A rover's battery lies across its box between two of these walls, which keep it away from the motors. Datum: floor's top at the box's centreline; x across, y up.

- Spans 210 mm between the side walls.
- A shelf rests on its top edge at y 47.
- The floor has two slots, 24.2 x 5.2 mm, centred at x ±30.
- The 1.3 kg battery pushes with up to 115 N through a foam pad 96 mm wide, y 4 to 45, stuck to this wall.
- Two 20 mm wide straps at x ±62 go out along the floor and come back in with their upper edge at about y 32.
- Low mass matters.
- 40 a year.

The battery's thrust sets the section. I take 5 mm ABS sheet, laser-cut, with two 24 mm tabs for the floor's slots and cement along the floor and both side walls.

Each strap passes through two openings 22 mm wide: a notch at the floor and a slot at y 27 to 32. The wall itself anchors the straps, so no bracket is needed.

Three windows, 24 x 24 mm with 5 mm corners, save mass. They lie wholly behind the foam pad, which closes them, so the battery stays shut off. The ribs beside them are the weak section. About 77 N of the thrust acts above the level where the windows reach full width, on average 14 mm above it. Counting only the 24 mm of sheet left within the pad's width, that gives about 11 MPa, roughly a quarter of what ABS yields at.

CAD program (FreeCAD, mm):

```python
"""Bulkhead. Shuts the battery off from the motors, takes its thrust and anchors its straps. Drawn lying: y up from the floor's top."""

import FreeCAD as App
import Part
from FreeCAD import Vector

SHEET = 5
BODY_W = 220
CLEARANCE = 28
FLOOR_Z = CLEARANCE + SHEET
INNER_X = BODY_W / 2 - SHEET
TYRE_D = 125
AXLE_Z = TYRE_D / 2
BLOCK_ABOVE = 17.5
PAD_T = 4
PAD_H = 41
BULKHEAD_TAB_W, BULKHEAD_TAB_PITCH, BULKHEAD_WINDOW, BULKHEAD_WINDOW_PITCH = 24, 60, 24, 30
STRAP_W = 20
STRAP_PITCH = 124
STRAP_SLOT_Z = 65
SHELF_Z = AXLE_Z + BLOCK_ABOVE
PILLAR_L = SHELF_Z - FLOOR_Z

bulkhead = Part.makeBox(2 * INNER_X, PILLAR_L, SHEET, Vector(-INNER_X, 0, 0))
tabs = [
    Part.makeBox(BULKHEAD_TAB_W, SHEET, SHEET, Vector(x - BULKHEAD_TAB_W / 2, -SHEET, 0))
    for x in (-BULKHEAD_TAB_PITCH / 2, BULKHEAD_TAB_PITCH / 2)
]
bulkhead = bulkhead.multiFuse(tabs).removeSplitter()

cuts = []
for top in (PAD_T, STRAP_SLOT_Z - FLOOR_Z):
    for x in (-STRAP_PITCH / 2, STRAP_PITCH / 2):
        cuts.append(Part.makeBox(STRAP_W + 2, SHEET, SHEET, Vector(x - (STRAP_W + 2) / 2, top - SHEET, 0)))

# lightening windows, which the side pad closes
window = Part.makeBox(
    BULKHEAD_WINDOW, BULKHEAD_WINDOW, SHEET,
    Vector(-BULKHEAD_WINDOW / 2, PAD_T + PAD_H / 2 - BULKHEAD_WINDOW / 2, 0),
)
window = window.makeFillet(SHEET, [e for e in window.Edges if e.BoundBox.ZLength > SHEET / 2])
for x in (-BULKHEAD_WINDOW_PITCH, 0, BULKHEAD_WINDOW_PITCH):
    cuts.append(window.translated(Vector(x, 0, 0)))

result = bulkhead.cut(cuts).removeSplitter()
Part.show(result)
```
